Two of these per cart, 80 a year, each carrying one telescopic slide of a battery drawer. The datum is the slide's screw line, midway between the cart's side walls, on the face that the slide and its shims are mounted against.

The walls' inner faces are 319 mm each way, and their lower edges lie 39 mm below the screw line. The slide is 76 high, centred on the screw line, and is held from inside the bay by M5 screws at −274, −99, +76 and +251 mm; the drawer opens toward the minus side. On one of the two, the front edge of a 10 mm steel shelf rests on top, 39.7 above the screw line; a tongue of it, 66 mm wide, reaches 14 mm past the mounting face, over the slide. A sheet guard stands 32 mm behind the mounting face.

Each slide carries 60 kg. Fully drawn, that weight hangs 660 mm from the datum. Walls and shelf are mild steel and permanently joined. The hall is dry and dusty.

The slide needs a flat, full-height backing from wall to wall, and threads that can be used from one side. S235 flat bar, 100 × 6, sawn to 638 mm and welded between the walls, does this without folding or milling.

The top edge is set by the shelf, 39.7 above the screws. That covers the slide's upper half with 1.7 to spare; the rest of the 100 mm reaches 22 mm below the slide. That is 21 mm below the walls, so each end is welded over its upper 79 mm. The 6 mm thickness takes a full M5 thread and stays far from the guard.

With the drawer out, and its load shared over the four screws as a rigid row, the front screw presses down with about 0.8 kN and the rear one lifts with 0.5 kN. With the bar's ends taken as hinged, the bending moment peaks near 58 N m at the second screw, only 6 MPa in a bar this deep. Both bearers have the same four tapped holes, so one piece serves either side of the drawer.

CAD program (build123d, mm):

```python
"""Slide bearer. The origin is the middle of the top edge: 39.7 above the brief's screw line, and half the thickness behind its mounting face."""

from build123d import *

WHEEL_D = 200
FLANGE_H = 15
RAIL_Z = FLANGE_H  # top of the rails, on which the treads run
AXLE_Z = RAIL_Z + WHEEL_D / 2
BODY_W = 650
WALL = 6
INNER_Y = BODY_W / 2 - WALL
UCP_H = 57.2  # shaft height
BAR_T = 20
SHIM_T = 1.5  # picked from 0.5 to 2.5, so that all four wheels bear on level rails
BEARER_H, BEARER_T = 100, 6  # carry the battery's slides
PLATE_Z = AXLE_Z + UCP_H + SHIM_T  # underside of the bearing plates
LEG_FOOT = PLATE_Z + BAR_T
SLIDE_L = 660
SLIDE_Z = RAIL_Z + 139
SLIDE_BACK = 3
SLIDE_HOLES = [70 + 175 * k for k in range(4)]  # M5, back from the front end
SLIDE_FRONT = INNER_Y - SLIDE_BACK - SLIDE_L
SLIDE_YS = [SLIDE_FRONT + y for y in SLIDE_HOLES]
HIGH = (Align.CENTER, Align.CENTER, Align.MAX)
PX = (1, 0, 0)
UP = (0, 0, 1)


def at(x, y, z, way=UP):
    """A place whose z axis points along way; on an upright face its y axis points up."""
    return Plane((x, y, z), x_dir=(-way[1], way[0], 0) if way[2] == 0 else PX, z_dir=way).location


with BuildPart() as bar:
    Box(BEARER_T, 2 * INNER_Y, BEARER_H, align=HIGH)
    with Locations(*[at(0, y, SLIDE_Z - LEG_FOOT, PX) for y in SLIDE_YS]):
        Hole(2.5)  # M5

result = bar.part
```
